Close the underside of a robot's base, where a 168 mm round opening gives access to a motor and wiring. Round the opening the casting has a recess 189 mm across and 4.5 mm deep, measured from the mounting face, with six M4 threads evenly spaced on a 178 mm circle in its floor. The base stands on a flat pedestal, so nothing may project past the mounting face. The closure carries no load, works indoors, and comes off when the motor is serviced; 400 are needed a year.

The recess depth settles this piece. Cover and screw heads together must stay within 4.5 mm, so I use 2 mm sheet and M4 button screws with heads 2.2 mm high. That makes 4.2 mm and leaves 0.3 mm to the pedestal.

With no load and no third dimension, a flat disc laser cut from mild steel is enough. Zinc plating protects it underneath, where moisture can sit. At 188 mm across it has 0.5 mm of room all round in the recess and overlaps the opening by 10 mm. The six holes are 4.5 mm, which takes up the scatter of the threads and still leaves 2.75 mm of metal to the edge. There are no bends, so it can go in either way up.

The model, in build123d:

```python
"""Bottom cover. z = 0 lies on the recess's floor, 4.5 inside the mounting face, and z looks down, out of the base."""

from math import cos, pi, sin
from types import SimpleNamespace
from build123d import *

UP = Vector(0, 0, 1)
RIGHT = Vector(0, 1, 0)
REAR = Vector(1, 0, 0)
CENTRE = Vector(0, 0, 0)
CLEARANCE = {2.5: 2.9, 3: 3.4, 4: 4.5, 5: 5.5, 6: 6.6}


def plane_at(at, way, across=None):
    return Plane(at, across or (RIGHT if abs(way.X) > 0.5 else REAR).project_to_plane(Plane(CENTRE, z_dir=way)), way)


def ring(at, way, circle, count, across=None):
    """Points on a bolt circle, the first half a step off the x axis."""
    plane = plane_at(at, way, across)
    return [plane.from_local_coords((circle / 2 * cos(turn), circle / 2 * sin(turn))) for turn in (pi * (2 * k + 1) / count for k in range(count))]


COVER_D = 188
COVER_SHEET = 2
COVER_PCD = 178
FEATURES = []  # as they are cut, for the shop's programs


def feature(kind, solids, mode=Mode.SUBTRACT, **sizes):
    FEATURES.append(SimpleNamespace(kind=kind, **sizes))
    add(solids, mode=mode)


def blank(sketch, thickness):
    """A flat piece, from its sketch."""
    feature("blank", Solid.extrude(sketch.face(), UP * thickness), Mode.ADD, face=sketch.face(), thickness=thickness)


with BuildPart() as cover:
    with BuildSketch(mode=Mode.PRIVATE) as flat:
        Circle(COVER_D / 2)
        with Locations(ring(CENTRE, UP, COVER_PCD, 6)):
            Circle(CLEARANCE[4] / 2, mode=Mode.SUBTRACT)
    blank(flat.sketch, COVER_SHEET)

result = cover.part
```
